The head of a monitor arm swivels on an upright pin and tilts on a ball. This piece joins the two. Datum: the pin's axis and the top of the pin's 20 mm collar, on which the piece rests.

- Pin: 14.02 mm, knurled just above the collar, 28 mm long, pressed in from below.
- Ball: centre 34 mm out and 8.5 mm up; 36 mm across, in two plastic halves. An M6 x 16 screw with a 1.6 mm washer pulls them on from the front, through a 3 mm web that starts 5 mm beyond the centre. The ball must not turn on this piece.
- A steel ring embraces the ball from behind. Its opening is 25.5 mm across, with the outer edge 14.7 mm behind the ball's centre. It must tilt 15 degrees every way.

Load: 100 N, 50 mm beyond the ball's centre. Dry rooms, black, 50,000 a year.

Zinc die casting gives hub, stem and a keyed end in one piece; only the pin's bore and the M6 thread are machined. The hub is 22 mm across at the ball's height and tapers 2 degrees both ways from there.

The ring's opening limits the stem. At 16 mm it allows about 16 degrees of tilt; at 18 mm it would allow only 13. Where the stem leaves the hub the load bends it with 100 N x 73 mm = 7.3 N·m, about 17 MPa, which is low for zinc under lasting load.

The stem is a slim cone that ends in a square of 12.5 mm, tapered 2 degrees a side. The screw draws the ball tight on both, and the square stops it turning. The square ends 0.5 mm short of the web, so the screw clamps the plastic and not the metal. A core along the stem leaves little to drill for the thread.

The model, in CadQuery:

```python
"""Knuckle. The origin is on the pin's axis at the ball's height, 8.5 mm above the top of the pin's collar; the ball lies toward -Y."""

from math import radians, tan
import cadquery as cq

BOSS_BORE = 14
END_TAP = 14
END_DRILL = 18
WEAR = 0.5
PIN_SEAT = 28
BALL_FLOOR = 8
BALL_WEB = 3
HUB_D, HUB_FOOT, STEM_D, BALL_OFF, CORE_D = 22, 8.5, 16, 34, 4.1  # knuckle
PEG, PEG_R, PEG_TAPER = 12.5, 3, 2  # the stem is a slim cone that ends in a tapered square; the ball halves are drawn tight on both
PEG_L = 2 * BALL_FLOOR - BALL_WEB - WEAR  # short of the front half's web, so that the screw clamps the ball
DRAFT = 1
FINE_DRAFT = 0.7


def peg(size, length):
    """The tapered square on the stem, from its root."""
    square = cq.Sketch().rect(size, size, angle=45).vertices().fillet(PEG_R)
    return (
        cq.Workplane("XZ", origin=(0, BALL_FLOOR - BALL_OFF, 0))
        .placeSketch(square)
        .extrude(length, taper=PEG_TAPER)
    )


PEG_END = BALL_OFF - BALL_FLOOR + PEG_L  # from the hub's axis


def knuckle_body():
    """The knuckle's hub, and its cored stem with the peg for the ball."""
    top = PIN_SEAT - HUB_FOOT
    slope = tan(radians(2 * DRAFT))
    hub = (
        cq.Workplane("XZ")
        .polyline([
            (0, -HUB_FOOT),
            (HUB_D / 2 - HUB_FOOT * slope, -HUB_FOOT),
            (HUB_D / 2, 0),
            (HUB_D / 2 - top * slope, top),
            (0, top),
        ])
        .close()
        .revolve(360, (0, 0, 0), (0, 1, 0))
        .edges(">Z")
        .fillet(1)
    )
    stem = (
        cq.Workplane("ZX", origin=(0, BALL_FLOOR - BALL_OFF, 0))
        .circle(STEM_D / 2)
        .extrude(BALL_OFF - BALL_FLOOR, taper=-FINE_DRAFT)
    )
    core = (
        cq.Workplane("XZ", origin=(0, -HUB_D / 2, 0))
        .circle(CORE_D / 2)
        .extrude(PEG_END - HUB_D / 2, taper=-FINE_DRAFT)
    )
    return hub.union(stem).union(peg(PEG, PEG_L)).cut(core)


knuckle = (
    knuckle_body()
    .faces(">Z").workplane(origin=(0, 0, 0)).hole(BOSS_BORE)
    .faces("<Y").workplane(origin=(0, 0, 0)).hole(6, END_TAP)
    .faces("<Y").workplane(origin=(0, 0, 0)).hole(5, END_DRILL)
)

result = knuckle
```
